At the far end of a ball screw stage, this part closes the channel, carries the screw's floating 608 bearing (22 x 7 mm) and stops the slider, which can drive against it with 565 N. Heights are from the worktop and depths from the inner face: the channel floor is at 11 mm, with edges 48 mm apart up to 15 mm and walls 50 mm apart inside and 60 mm outside above that; the channel ends at depth 16 mm, and a cover lies from 61 to 64 mm high. M5 screws come up through the floor at depth 8 mm, ±16 mm from the middle, and M4 cover screws down at ±19 mm. The screw's axis is 43 mm high, its bearing sits at depth 3 to 10 mm and its tail ends at 14 mm; a 30 mm rubber buffer stands 6 mm proud round it, and a grease nipple on the ball nut, 4.5 mm long, meets the block 18 mm to one side. A carriage's grease nipple, on the middle line and 22.7 mm high, reaches 2.55 mm further than the ball nut's face. 120 a year.

The bearing must sit in line with a screw that is located elsewhere, so the block's outside and its bore have to agree. I mill it from 6061 with plug and bearing seat in one set-up, and anodise it.

The plug is 47.9 mm wide and drops between the channel's 48 mm edges, which centre the bore. The 22 mm seat runs to the full depth of 16 mm, so the bearing can slide as the screw warms, and the tail keeps 2 mm from the floor. Behind it an 8 mm plate, 60 mm wide, shuts the channel; it starts 0.5 mm above the worktop and ends flush with the cover.

A 1 mm recess centres the buffer. Beside it, a pocket 8 mm wide and 3 mm deep takes the grease nipple: without it the buffer could give only 1.5 mm before metal met metal, and with it 6 - 2.55 = 3.45 mm, where the carriage's nipple meets the plain face below the buffer.

At 565 N the block tips about the channel's end, and each M5 screw takes 565 x 32 / 8 / 2 = 1.1 kN. Their threads are 10 mm deep, as they are in aluminium.

CAD program (build123d, mm):

```python
"""Y end block."""

from dataclasses import dataclass
from build123d import *

UP = (0, 0, 1)
DOWN = (0, 0, -1)
RIGHT = (1, 0, 0)
LEFT = (-1, 0, 0)
BACK = (0, 1, 0)
LOW = (Align.CENTER, Align.CENTER, Align.MIN)
CUT = Mode.SUBTRACT
SIDES = (1, -1)
COUNTERBORE = {3: 6, 4: 8, 5: 10, 6: 11, 8: 15}
PITCH = {3: 0.5, 4: 0.7, 5: 0.8, 6: 1, 8: 1.25, 10: 1.5, 16: 2}
TAP_DRILL = {3: 2.5, 4: 3.3, 5: 4.2, 6: 5, 8: 6.8}
THREAD_DEPTH, RUN_OUT = {3: 7.5, 4: 10.5, 5: 10}, 3  # of blind threads; their holes go on for three pitches
LEAD_IN = 0.5  # chamfer at the mouth of a seat
M12_PROUD = 10
STAGE_FLOOR, STAGE_WALL, STAGE_H, COVER_T = 11, 5, 64, 3
COVER_Z = STAGE_H - COVER_T
REGISTER_W = 1
REGISTER_PLAY = 0.1
CARRIAGE_W = 32
SCREW_Z = 43
SHOULDER_X = -3
JOURNAL_L = 36
DRIVE_END_L = 15
NUT_FLANGE_T = 10
FREE_D = 22
WINDOW_L = 34
CAP_T = 6
BUFFER_PROUD = 6
BUFFER_SEAT = 1
BUFFER_RECESS = 30.2
NIPPLE_R = 18
NIPPLE_ROOM, NIPPLE_ROOM_AT = (8, 3), (0, NIPPLE_R, SCREW_Z)  # the ball nut's nipple dips into the end block while the buffer gives
SLIDER_L = 110
CARRIAGE_LEDGE = (8, 3)
END_IN, END_PLATE, END_LIFT = 16, 8, 0.5
BLOCK_SCREW_Y = 16
COVER_SCREW_Y = 19
SENSOR_PAST = 12
HOME_STEP = 28
SLIDER_END = -(CAP_T + BUFFER_PROUD + SLIDER_L / 2)  # the slider's middle, on the buffer at the motor's end


@dataclass(frozen=True)
class Motor:
    square: float
    bolts: float
    screw: int
    pilot: float
    flange: float
    shaft: float
    shaft_l: float
    length: float
    torque: float
    peak: float
    stagger: float = 0  # of its two sockets, so that the cable of one angled plug passes the other

    @property
    def plugs(self):
        """The mouths of its M12 sockets."""
        return {name: (s * self.stagger, self.square / 2 + M12_PROUD, -along * self.length) for name, along, s in (("motor", 0.5, -1), ("encoder", 0.85, 1))}


@dataclass(frozen=True)
class Stage:
    name: str
    width: float
    wall_h: float
    cover_w: float
    rails: tuple
    travel: float
    body_end: float
    motor_x: float
    motor: Motor
    mount: tuple  # the drive housing's outer end: width, height
    coupling: tuple  # diameter, length, hub, clamp screw

    @property
    def inner(self):
        return self.width / 2 - STAGE_WALL

    @property
    def register(self):
        return self.inner - REGISTER_W

    @property
    def ledge(self):
        """Both sides of the rib under the slider; the first rail's carriages lie against it."""
        side = self.rails[0] + CARRIAGE_W / 2
        return side, side + CARRIAGE_LEDGE[0]

    @property
    def block_w(self):
        return 2 * self.register - REGISTER_PLAY

    @property
    def room(self):
        """The bore in which the coupling turns."""
        return self.coupling[0] + 3

    @property
    def window(self):
        return WINDOW_L, self.room + 3

    @property
    def coupling_x(self):
        return SHOULDER_X + JOURNAL_L + DRIVE_END_L - self.coupling[2]

    @property
    def key_hole(self):
        """Mouth and diameter of the way to the clamp screw of the motor's hub."""
        _, aside, along = coupling_screws(self, 0)[1]
        x = self.coupling_x + along
        return (x, -aside, COVER_Z if x < self.body_end else self.mount[1]), COUNTERBORE[self.coupling[3]]

    @property
    def body_start(self):
        return self.far - END_IN

    @property
    def far(self):
        """The inner face of the end block."""
        return SLIDER_END - self.travel - SLIDER_L / 2 - NUT_FLANGE_T - BUFFER_PROUD

    @property
    def sensors(self):
        """Far limit, home, near limit."""
        return SLIDER_END - self.travel - SENSOR_PAST, SLIDER_END + SENSOR_PAST - HOME_STEP, SLIDER_END + SENSOR_PAST


Y_STAGE = Stage("Y", 60, 51, 60, (0,), 280, 68, 83, Motor(40, 46, 4, 30, 5, 8, 25, 82, 0.32, 1.0), (44, 64), (25, 32, 11, 3))


def at(origin, z=UP, x=None):
    """The place whose z axis points along z."""
    return Plane(origin, x or (BACK if abs(z[0]) == 1 else RIGHT), z).location


def block(x0, x1, y0, y1, z0, z1, mode=Mode.ADD):
    with Locations(((x0 + x1) / 2, (y0 + y1) / 2, (z0 + z1) / 2)):
        Box(abs(x1 - x0), abs(y1 - y0), abs(z1 - z0), mode=mode)


def bosses(points, d, length, way=UP, mode=Mode.ADD):
    with Locations(*[at(p, way) for p in points]):
        Cylinder(d / 2, length, align=LOW, mode=mode)


def holes(points, d, depth, way=UP):
    bosses(points, d, depth, way, CUT)


def blind_threads(points, d, way=UP):
    holes(points, d, THREAD_DEPTH[d], way)
    holes(points, TAP_DRILL[d], THREAD_DEPTH[d] + RUN_OUT * PITCH[d], way)


def seats(points, d, depth, way=UP):
    """Bores that fit, each with its lead-in."""
    holes(points, d, depth, way)
    with Locations(*[at(p, way) for p in points]):
        Cone(d / 2 + LEAD_IN, d / 2, LEAD_IN, align=LOW, mode=CUT)


END_SCREWS = [(-END_IN / 2, s * BLOCK_SCREW_Y, STAGE_FLOOR) for s in SIDES]
END_COVER_SCREWS = [(-END_IN / 2, s * COVER_SCREW_Y, COVER_Z) for s in SIDES]


def coupling_screws(stage, x):
    d, length, hub, _ = stage.coupling
    return [(x, d / 2 - 4.5, z) for z in (hub / 2, length - hub / 2)]


stage = Y_STAGE

with BuildPart() as end:
    block(-END_IN, 0, -stage.block_w / 2, stage.block_w / 2, STAGE_FLOOR, COVER_Z)
    block(-END_IN - END_PLATE, -END_IN, -stage.width / 2, stage.width / 2, END_LIFT, STAGE_H)
    holes([NIPPLE_ROOM_AT], *NIPPLE_ROOM, LEFT)
    holes([(0, 0, SCREW_Z)], BUFFER_RECESS, BUFFER_SEAT, LEFT)
    seats([(-BUFFER_SEAT, 0, SCREW_Z)], FREE_D, END_IN - BUFFER_SEAT, LEFT)
    blind_threads(END_SCREWS, 5)
    blind_threads(END_COVER_SCREWS, 4, DOWN)

result = end.part
```
